Inside a toy drive unit, 36.8 mm wide between its side walls, two motors and two gear trains must keep their distances, and a soft lithium cell must stay away from both. From the middle plane (x), the front face and the front-axle height (y, z), the motors, 20.1 round and 15.1 over flats, lie across at (14.8, 34.2) and (30.6, 34.2), front faces at x 10.4 to opposite sides; gears turn on 2.0 mm steel pins at (18.7, 22.3) left, (26.6, 22.3) right and (22.7, 10.5) both sides, starting at x 11.9 and 8.6, and each output gear has a 4.0 stub at (19.9, -3.8), x 2.0 to 6.6. The cell, 32 x 20 x 8, stands behind y 35 from z -9 to 11 and leads run above z 46; in front, the circuit board's back lies at y 6, and the housing's cover, its back at y 1.6, has a socket that presses onto a tab 1.6 thick from z -8 to 6; the housing's halves clamp the piece with a 2.2 mm screw at (6.8, -13.2) and round a 4.4 spigot at (40.6, -13.2), 100,000 a year.

Centre distances between gears matter most here, so one ABS moulding carries motors, pins and stubs. It is a web 1.6 mm thick on the middle plane, with cradles and bosses to both sides, all drawn along the axes. One hole in it passes the housing's screw, and another fits round the spigot.

Each motor is pushed in from the far side into a round seat of 20.02, a light press near its front face. The pins press into 1.98 at the inner ends of their bores, over about 2.5 mm; from there draft opens the bores to 2.1 at the mouths. At (22.7, 10.5) the two trains share an axis, so a single pin through the web serves both.

The bosses stop 0.2 short of the gears and act as their thrust faces. The output stubs run in bores about 4.2 wide.

A bulkhead at y 35 parts the cell from the gears, and a deck at z 46 keeps the leads off them. Both are 1.4 thick at the web and thin outward for draft. Notches in the deck's ends grip the wires: for a 0.9 wire they are 0.7 wide at the floor and 0.8 at the mouth. At 1.0 and 1.1 a lead could slip out and be crushed when the housing closes. The cell's two leads are pressed into notches of the same width, one behind the other, 1.8 in a depth of 2.7. Side by side they would take a notch 1.95 wide, and a little less width would only let them shift out of line and stay loose.

CAD program (build123d, mm):

```python
"""Gear frame."""

import math
from functools import cache
from build123d import *

PITCH = 8.0
PLATE = 3.2
GAP = 0.2  # between two neighbours
SKIN = 1.2  # of the wall in front of a motor
DRAFT = 0.6
LEAN = math.tan(math.radians(DRAFT))
LINK_PITCH = 12.0
SPROCKET_TEETH = 10
SPROCKET_R = LINK_PITCH / 2 / math.sin(math.pi / SPROCKET_TEETH)
PULLEY_LINKS = 12  # links that would close round a pulley
PULLEY_R = LINK_PITCH / 2 / math.sin(math.pi / PULLEY_LINKS)
WHEELBASE = 9 * PITCH
DROP = PULLEY_R - SPROCKET_R  # of the rear axle below the front one, so that the toy's track lies flat on the floor
FRONT_Y = -42.4
REAR_Y = FRONT_Y + math.sqrt(WHEELBASE**2 - DROP**2)
BACK_Y = 15 * PLATE  # a plane in the toy's body, from which the unit's front face is set out
CASE_Y = BACK_Y - 12 * PLATE
CASE_W = 40.0
CASE_D = 40.0
CASE_TOP = 60.0
CASE_BOTTOM = -18.4
CASE_WALL = 1.6
CASE_INNER = CASE_W / 2 - CASE_WALL
BAY_D = 46.4  # depth of the case over the cell's bay, low at its back
FRONT_SCREW = (6.8, -13.2)
REAR_SCREW = (40.6, FRONT_SCREW[1])
SPIGOT = (4.4, 0.15, 2.0)  # diameter, play, and how far it stands past the middle
TAB_Z = (-8.0, 6.0)  # the frame's web ends in a tab, on which the cover is pressed
BOARD_Y = 5.0
BOARD_T = 1.0
WIRE_D = 0.9
WIRE_X = 16.4  # where the leads rise through their notches
CELL_LEADS = 36.2  # both rise here, one behind the other
SCREW_CLEAR = 2.4
WEB = 1.6
PARTITION = 1.4  # at its root
DECK_Z = 46.1  # plugs and leads lie above it, gears below
BULKHEAD_Y = 35.0  # the cell lies behind it, the gears in front
GUARD_Z = 22.4  # on the left the bulkhead rises so far beside the cell's leads
CELL = (32.0, 20.0, 8.0)
CELL_Z = 1.0
MODULE = 0.5
PINION_TEETH = 10
WHEEL_TEETH = 40
OUTPUT_TEETH = 48
SHAFT_SEAT = 1.98  # a light press; the shells shut the shafts in
SHAFT_FLOOR = 4.1  # inner end of the first gear's shaft
CLUSTER_X = (11.9, 8.6)  # inner ends of the first and the second
OUTPUT_X = (2.0, 6.6, 8.9, 11.7, 14.8)  # stub, hub, teeth, shoulder, journal; the teeth pass outside the end of the second shaft's boss
OUTPUT_STUB = 4.0
OUTPUT_PLAY = 0.15
MOTOR_D = 20.1
MOTOR_FLATS = 15.1
MOTOR_BOSS = (6.1, 1.6)
MOTOR_TAB = (6.6, 2.0, 2.6)  # both stand above the axis: how far, how far to each side, length
MOTOR_X = 10.4  # its front face; its end cap stays 1.1 from the other side's first wheel
STAGE = MODULE * (PINION_TEETH + WHEEL_TEETH) / 2
LAST_STAGE = MODULE * (PINION_TEETH + OUTPUT_TEETH) / 2
TRAIN_SPREAD = 18.4  # degrees; the left train leans forward, the right one back
OUTPUT_AT = Vector(REAR_Y - CASE_Y, -DROP)
SECOND_AT = OUTPUT_AT + Vector(0, LAST_STAGE).rotate(Axis.Z, -11)
FIRST_AT = {side: SECOND_AT + Vector(0, STAGE).rotate(Axis.Z, side * TRAIN_SPREAD) for side in (1, -1)}
MOTOR_AT = {side: 2 * FIRST_AT[side] - SECOND_AT for side in (1, -1)}
X = Vector(1, 0, 0)
Z = Vector(0, 0, 1)


def element(builder, *ports):
    """The finished piece, with the places where others plug into it."""
    part = builder.part
    part.ports = [one for some in ports for one in (some if isinstance(some, list) else [some])]
    return part


def box(xs, ys, zs, mode=Mode.ADD):
    with Locations(tuple(sum(span) / 2 for span in (xs, ys, zs))):
        Box(*(abs(span[1] - span[0]) for span in (xs, ys, zs)), mode=mode)


def turned(profile, at=(0, 0, 0), way=Z, mode=Mode.ADD):
    """Revolves (radius, height) points about a line."""
    frame = Plane(at, z_dir=way)
    with BuildSketch(Plane(at, x_dir=frame.x_dir, z_dir=-frame.y_dir)) as section:
        with BuildLine():
            Polyline(*profile, close=True)
        make_face()
    revolve(section.sketch, Axis(at, way), mode=mode)


def rod(d, start, end, at=(0, 0, 0), way=Z, mode=Mode.ADD, draft=False):
    """A round from start to end along a line; with draft it is d across at its end and wider at its start."""
    wider = abs(end - start) * LEAN * draft
    turned([(0, start), (d / 2 + wider, start), (d / 2, end), (0, end)], at, way, mode)


def pillar(side, at, d, start, end, mode=Mode.ADD):
    """A drafted round along x on that side; it is d across at its end."""
    rod(d, start, end, (0, *tuple(at)[:2]), X * side, mode, draft=True)


def motor_pocket(side):
    """A motor is pushed in from the far side; its round faces grip near the front."""
    centre, seat, half = MOTOR_AT[side], MOTOR_D / 2 - 0.04, MOTOR_FLATS / 2 + 0.45
    with BuildPart(mode=Mode.PRIVATE) as pocket:
        turned([(0, -1), (seat + 0.18, -1), (seat, MOTOR_X - 1.6), (seat, MOTOR_X), (0, MOTOR_X)], (0, centre.X, centre.Y), X * side)
        box((-CASE_W, CASE_W), (centre.X - half, centre.X + half), (0, CASE_TOP), Mode.INTERSECT)
    return pocket.part


def wire_clip(side, y, z):
    """A notch in the end of a partition whose top is at z; leads are pressed into it, as it is 0.2 narrower than a wire at its floor and 0.1 at its mouth."""
    first, last = y - WIRE_D / 2 + 0.1, y + WIRE_D / 2 - 0.1
    corners = [(WIRE_X - WIRE_D, first), (CASE_INNER, first - 0.05), (CASE_INNER, last + 0.05), (WIRE_X - WIRE_D, last)]
    with BuildSketch(Plane.XY.offset(z)) as notch:
        Polygon(*[(side * x, y) for x, y in corners][::side], align=None)
    extrude(notch.sketch, -PARTITION, mode=Mode.SUBTRACT)


def tabs_y(side):
    return [MOTOR_AT[side].X + way * MOTOR_TAB[1] for way in (-1, 1)]


@cache
def make_gear_frame():
    """The middle web with the two motor cradles and the shaft bosses. Its deck and its bulkhead part the gears from the leads and from the cell."""
    front, back, low = MOTOR_AT[1].X - MOTOR_FLATS / 2 + 0.15, CASE_D - CASE_WALL - 0.1, CASE_BOTTOM + CASE_WALL + 0.1
    prop, nose, bay_back = BOARD_Y + BOARD_T + 0.1, CASE_WALL + 0.1, BAY_D - CASE_WALL - 0.1  # the web backs the board and the cover
    floor, roof = CELL_Z - CELL[1] / 2 - 0.6, CELL_Z + CELL[1] / 2 + 0.8
    cradle, flats = MOTOR_D / 2 + 1.4, MOTOR_FLATS - 0.3
    with BuildPart() as piece:
        with BuildSketch(Plane.YZ):
            Polygon((5.0, low), (bay_back, low), (bay_back, floor), (BULKHEAD_Y, floor), (BULKHEAD_Y, roof), (back - GAP, roof), (back - GAP, DECK_Z - 0.6), (prop, DECK_Z - 0.6), (prop, DECK_Z - 3), (front, DECK_Z - 4),
                    (front, 25), (prop, 24), (prop, TAB_Z[1]), (nose, TAB_Z[1]), (nose, TAB_Z[0]), (5.0, TAB_Z[0]), (5.0, -9.6), (4.0, -10.6), (4.0, -14.4), (5.0, -14.8), align=None)
            fillet([v for v in vertices() if v.X > CASE_D and v.Y < floor - 1], 2.4)
        extrude(amount=WEB / 2, both=True)
        for side in (1, -1):
            with BuildSketch(Plane.YZ) as outer:
                with Locations(MOTOR_AT[side]):
                    Circle(cradle)
                    Rectangle(flats, 2 * cradle + 1, mode=Mode.INTERSECT)
                    Rectangle(flats, DECK_Z - MOTOR_AT[side].Y - 0.4, align=(Align.CENTER, Align.MIN))
            extrude(outer.sketch, MOTOR_X + SKIN, X * side, taper=DRAFT)
            with BuildSketch(Plane.YZ) as partitions:
                with Locations((back, DECK_Z)):
                    Rectangle(back - front + 0.1, PARTITION, align=Align.MAX)
                with Locations((BULKHEAD_Y - PARTITION, low)):
                    Rectangle(PARTITION, (GUARD_Z if side > 0 else roof + PARTITION) - low, align=Align.MIN)
                with Locations((BULKHEAD_Y, roof)):
                    Rectangle(back - BULKHEAD_Y, PARTITION, align=Align.MIN)
            for face in partitions.sketch.faces():
                extrude(face, CASE_INNER - GAP, X * side, taper=DRAFT)
            for y in tabs_y(-side):
                wire_clip(side, y, DECK_Z)
            pillar(side, FIRST_AT[side], 4.4, 0, CLUSTER_X[0] - 0.2)
            pillar(side, SECOND_AT, 4.6, 0, CLUSTER_X[1] - 0.2)
            pillar(side, OUTPUT_AT, OUTPUT_STUB + 2.8, 0, OUTPUT_X[1] - 0.2)
        for top in (roof + PARTITION, DECK_Z):
            wire_clip(1, CELL_LEADS, top)
        for side in (1, -1):
            add(motor_pocket(side), mode=Mode.SUBTRACT)
            rod(MOTOR_BOSS[0] + 0.1, 0, CASE_INNER, (0, MOTOR_AT[side].X, MOTOR_AT[side].Y), X * side, Mode.SUBTRACT)
            for at, start, mouth in ((FIRST_AT[side], SHAFT_FLOOR, CLUSTER_X[0]), (SECOND_AT, 0, CLUSTER_X[1])):
                rod(SHAFT_SEAT, start, mouth, (0, at.X, at.Y), X * side, Mode.SUBTRACT)
                pillar(side, at, SHAFT_SEAT, mouth, start + 1.6, Mode.SUBTRACT)
            pillar(side, FIRST_AT[side], 1.6, -WEB, SHAFT_FLOOR - 1.2, Mode.SUBTRACT)
            pillar(side, OUTPUT_AT, OUTPUT_STUB + OUTPUT_PLAY, OUTPUT_X[1], 0, Mode.SUBTRACT)
        for at, d in ((FRONT_SCREW, SCREW_CLEAR), (REAR_SCREW, SPIGOT[0] + SPIGOT[1])):
            rod(d, -WEB, WEB, (0, *at), X, Mode.SUBTRACT)
    return element(piece)


result = make_gear_frame()
```
